- Carries coil, core and pins of a 200 g switch-mode pulse transformer on its circuit board.
- Datum: coil axis X, mid-length; Z up, millimetres.
- Core: two ferrite halves enter along X and must meet at X 0. Round leg 16.3; backs 48.7 wide, 16.3 high, X 18.1 to 24.7; outer legs 36.2 apart inside.
- Coil: inside diameter 19.2, at least 32 long, reaching Z -18.7.
- Pins: 19, pressed in from below, Z -16.3 to -29.3, 0.8 thick, root knurled to 0.89. Rows at X ±20.32, ten places at 5.08, centred; (-20.32, 2.54) stays empty.
- Leads: up to 1.0 thick, two abreast, leaving at Y 0, ±5.08 and -10.16. Soldered round pins from Z -21.7 to -23.5; joints must not take pull.
- Board top: Z -24.4.
- Shock 45 N any way; -25 to 100 °C; V-0.
- 50,000 a year.

One moulding can hold everything, and 50,000 a year pays for its tool. I choose PBT-GF30 V0. The mould parts at the coil axis, and a slide at each end forms bore, core frame and hooks.

- The bore is 17 mm at mid-length and widens by 0.5° each way. That leaves the leg 0.35 mm a side, and a tube wall of 1.1 mm there.
- Flanges end at X 17.6, 0.5 mm short of the core backs, so the halves meet each other first.
- Each frame is 50.2 mm wide inside, 0.75 mm clear of the core a side. Its floor lies 0.55 mm below the ferrite, room for a soft adhesive.
- Pin holes are 0.79 mm, +0.06/0, and 4.2 mm deep, with a countersunk mouth. The largest still grips the knurl by 0.04 mm.
- Bosses end at Z -20.5, 1.2 mm above the solder.
- Leads run out between the bosses and turn round a hook at each pin, which takes their pull.
- Four corner feet stand outside the pin rows.

The part in build123d (millimetres):

```python
"""Bobbin."""

from math import radians, tan
from build123d import *

AXIS_HEIGHT = 29.3
DRAFT = 0.5
SLOPE = tan(radians(DRAFT))
CORE_T = 16.3
LEG_D = 16.3
PINS, PITCH, ROW_X = 10, 5.08, 20.32
PIN_L = 13
PIN_Y = {n: (n - (PINS + 1) / 2) * PITCH for n in range(1, PINS + 1)}
KEY_PIN = 15  # left out, so that the transformer fits its board one way round only
PIN_AT = {before + n: (way * ROW_X, way * y) for before, way in ((0, 1), (PINS, -1)) for n, y in PIN_Y.items() if before + n != KEY_PIN}
BORE, TUBE_D = 17, 19.2
FLANGE_D, FLANGE_IN, FLANGE_OUT = 35.6, 16.4, 17.6
NOTCH_W, NOTCH_Z, RIB_T, RIB_X = 6, 12.3, 1.2, 22.4
BODY_W, END_X = 55, 26.5
FRAME_W, FRAME_X, POCKET_W, POCKET_H = 53, 24.6, 50.2, 17.4
ROOF_Z, ROOF_R = 10.3, 2
NICK, NICK_Y = (1.6, 5.5, 0.6), 13
MARK_D, MARK_DEPTH, MARK_X, MARK_Y = 3, 0.1, 22.5, 23  # round marks of the mould
LUG_T, LUG_H = 1, 9.2
SEAT_W, SEAT_L, SEAT_Y, SEAT_PLAY = 3, 5.5, 21, 0.15
LEAD_IN = 0.5  # for the core, at the mouths of frame and bore
SHELF_Z, RAIL_Z, BOSS_Z, FOOT_Z = -9.3, -11.6, -20.5, -24.4
SHOULDER, BLEND = 0.9, 0.5
FOOT_L, FOOT_T, SOLE_L, SKIRT_STEP = 4.1, 2.1, 2.2, 0.15
CHEEK_Y, CHEEK_T = 21, 1.5
DOT_D, DOT_H, DOT_Y = 1.2, 0.3, -26.3  # a dot under the skirt marks pin 1
BOSS_W, BOSS_X, NOSE_W, NOSE_X = 2.7, 21.4, 1.4, 23.3
PIN_HOLE, PIN_MOUTH, PIN_GRIP = 0.79, 1.1, PIN_L - AXIS_HEIGHT - BOSS_Z
HOOK_W, HOOK_H, HOOK_X, HOOK_Z = 1.9, 3.4, 25.2, -15.7
GULLY_W, GULLY_X, GULLY_Z = 2.6, 21, -9.55  # the three middle slots reach up to the tube
UPWARD = (Align.CENTER, Align.MIN)


def downward(z):
    """A sketch plane at height z for features that hang from it."""
    return Plane((0, 0, z), x_dir=(1, 0, 0), z_dir=(0, 0, -1))


def winding_room(reach=AXIS_HEIGHT):
    """The room between the flanges, which opens by the draft above and below the axis."""
    wide = FLANGE_IN + reach * SLOPE
    with BuildPart() as room:
        with BuildSketch(Plane.XZ):
            Polygon((wide, -reach), (FLANGE_IN, 0), (wide, reach), (-wide, reach), (-FLANGE_IN, 0), (-wide, -reach), align=None)
        extrude(amount=reach, both=True)
    return room.part


def flange():
    """A round flange with a notch at the top and a rib on each side of the notch."""
    top, half = FLANGE_D / 2, NOTCH_W / 2
    lean = (top - ROOF_Z) * SLOPE
    with BuildPart() as disc:
        with BuildSketch(Plane.YZ.offset(FLANGE_IN)):
            with Locations((-half - RIB_T / 2, ROOF_Z), (half + RIB_T / 2, ROOF_Z)):
                Trapezoid(RIB_T, top - ROOF_Z, 90 - DRAFT, align=UPWARD)
        extrude(amount=END_X - FLANGE_IN)
        with BuildSketch(Plane.XZ):
            Polygon((0, ROOF_Z), (RIB_X, ROOF_Z), (FLANGE_OUT, top), (0, top), align=None)
        extrude(amount=FLANGE_D, both=True, mode=Mode.INTERSECT)
        with BuildSketch(Plane.XZ):
            Polygon((FLANGE_IN, GULLY_Z), (FLANGE_OUT, GULLY_Z), (FLANGE_OUT, ROOF_Z), (FLANGE_OUT - lean, top), (FLANGE_IN, top), align=None)
        extrude(amount=FLANGE_D, both=True)
        with BuildSketch(downward(top)):
            Rectangle(2 * END_X, NOTCH_W + 2 * lean)
        extrude(amount=top - NOTCH_Z, taper=DRAFT, mode=Mode.SUBTRACT)
        with BuildSketch(Plane.YZ):
            Circle(top)
        extrude(amount=END_X, mode=Mode.INTERSECT)
        with Locations(Plane.YZ.offset(FLANGE_OUT)):
            CounterSinkHole(LEG_D / 2, BORE / 2 + FLANGE_OUT * SLOPE + LEAD_IN, counter_sink_angle=90)
    return disc.part


def core_frame():
    """Floor, side walls and roof round a core back, open to the end."""
    with BuildPart() as frame:
        # roof
        with BuildSketch(Plane.XZ):
            Polygon((FLANGE_IN, POCKET_H / 2), (END_X, POCKET_H / 2 + (END_X - FLANGE_IN) * SLOPE), (END_X, ROOF_Z), (FLANGE_IN, ROOF_Z), align=None)
        extrude(amount=BODY_W / 2, both=True)
        fillet(frame.edges().filter_by(Axis.Z).group_by(Axis.X)[-1], ROOF_R)
        with Locations((END_X, -NICK_Y, ROOF_Z), (END_X, NICK_Y, ROOF_Z)):
            Box(*NICK, mode=Mode.SUBTRACT)
        with Locations((MARK_X, -MARK_Y, ROOF_Z), (MARK_X, MARK_Y, ROOF_Z)):
            Hole(MARK_D / 2, MARK_DEPTH)
        # floor and walls
        with BuildSketch(Plane.YZ.offset(FLANGE_IN)):
            Rectangle(FRAME_W, -2 * GULLY_Z)
            with Locations((0, -POCKET_H / 2)):
                Rectangle(POCKET_W, FLANGE_D, align=UPWARD, mode=Mode.SUBTRACT)
            fillet(vertices().group_by(Axis.Y)[1], BLEND)
        extrude(amount=FRAME_X - FLANGE_IN, taper=DRAFT)
        mouth = frame.faces().filter_by(Axis.X).sort_by_distance((FRAME_X, 0, GULLY_Z))[0]
        chamfer(mouth.edges().sort_by_distance((FRAME_X, 0, 0))[0], LEAD_IN)
        # a seat under each outer leg, with a ramp toward the mouth
        top = -CORE_T / 2 - SEAT_PLAY
        with BuildSketch(Plane.XZ.offset(-SEAT_Y), Plane.XZ.offset(SEAT_Y)):
            Polygon((FLANGE_IN, SHELF_Z), (FRAME_X - LEAD_IN, SHELF_Z), (FLANGE_IN + SEAT_L, top - SEAT_L * SLOPE), (FLANGE_IN, top), align=None)
        extrude(amount=SEAT_W / 2, both=True)
        # a lug on each wall
        with BuildSketch(Plane.YZ.offset(FLANGE_IN)):
            Rectangle(BODY_W, LUG_H)
            Rectangle((FRAME_W + POCKET_W) / 2, LUG_H, mode=Mode.SUBTRACT)
        extrude(amount=LUG_T)
    return frame.part


def pin_rail():
    """A shelf on two feet, with a row of hooked pin bosses and wire slots between them."""
    with BuildPart() as rail:
        # shelf
        lean = (END_X - FLANGE_IN) * SLOPE
        with BuildSketch(Plane.XZ):
            Polygon((FLANGE_IN, RAIL_Z), (END_X, RAIL_Z), (END_X, SHELF_Z - lean), (FLANGE_IN, SHELF_Z), align=None)
        extrude(amount=BODY_W / 2, both=True)
        chamfer([side.edges().sort_by(Axis.Z)[-1] for side in rail.faces().filter_by(Axis.Y)], SHOULDER)
        with BuildSketch(*[Plane.XZ.offset(y) for y in (-PITCH, 0, PITCH)]):
            Polygon((FLANGE_IN, RAIL_Z), (FRAME_X, RAIL_Z), (GULLY_X, GULLY_Z), (FLANGE_IN, GULLY_Z), align=None)
        extrude(amount=GULLY_W / 2, both=True, mode=Mode.SUBTRACT)
        # feet, skirts and cheeks
        outside, inside, heel = BODY_W / 2, BODY_W / 2 - FOOT_T, END_X - FOOT_L
        with BuildSketch(downward(RAIL_Z)):
            Polygon((FLANGE_IN, CHEEK_Y), (FLANGE_IN + CHEEK_T, CHEEK_Y), (FLANGE_IN + CHEEK_T, inside), (END_X, inside), (END_X, outside),
                    (heel, outside), (heel, outside - SKIRT_STEP), (FLANGE_IN, outside - SKIRT_STEP), align=None)
            fillet(vertices().group_by(Axis.X)[1], BLEND)
        mirror(extrude(amount=RAIL_Z - FOOT_Z, taper=DRAFT), Plane.XZ)
        with BuildSketch(Plane.XZ):
            Polygon((0, FOOT_Z), (END_X - SOLE_L, FOOT_Z), (heel, BOSS_Z), (0, BOSS_Z), align=None)
        extrude(amount=BODY_W, both=True, mode=Mode.SUBTRACT)
        fillet(rail.edges().group_by(Axis.Z)[0], BLEND)
        # bosses and hooks
        with BuildSketch(downward(GULLY_Z)):
            with GridLocations(0, PITCH, 1, PINS):
                Polygon((FLANGE_IN, -BOSS_W / 2), (BOSS_X, -BOSS_W / 2), (NOSE_X, -NOSE_W / 2),
                        (NOSE_X, NOSE_W / 2), (BOSS_X, BOSS_W / 2), (FLANGE_IN, BOSS_W / 2), align=None)
        extrude(amount=GULLY_Z - BOSS_Z, taper=DRAFT)
        with BuildSketch(Plane.YZ.offset(ROW_X)):
            with Locations((0, HOOK_Z)), GridLocations(PITCH, 0, PINS, 1):
                SlotOverall(HOOK_H, HOOK_W, rotation=90)
        extrude(amount=HOOK_X - ROW_X, taper=2 * DRAFT)
    return rail.part


with BuildPart() as bobbin:
    for feature in (core_frame(), flange(), pin_rail()):
        add(feature)
    add(winding_room(), mode=Mode.SUBTRACT)
    with BuildSketch(Plane.YZ):
        Circle(TUBE_D / 2)
    extrude(amount=(FLANGE_IN + FLANGE_OUT) / 2)
    with BuildSketch():
        Polygon((0, 0), (FLANGE_OUT, 0), (FLANGE_OUT, BORE / 2 + FLANGE_OUT * SLOPE), (0, BORE / 2), align=None)
    revolve(axis=Axis.X, mode=Mode.SUBTRACT)
    mirror(about=Plane.YZ)
    with Locations([Location((x, y, BOSS_Z), (180, 0, 0)) for x, y in PIN_AT.values()]):
        CounterSinkHole(PIN_HOLE / 2, PIN_MOUTH / 2, PIN_GRIP, counter_sink_angle=60)
    with BuildSketch(Plane((ROW_X, DOT_Y, BOSS_Z))):
        Circle(DOT_D / 2)
    extrude(amount=-DOT_H)

result = bobbin.part
```
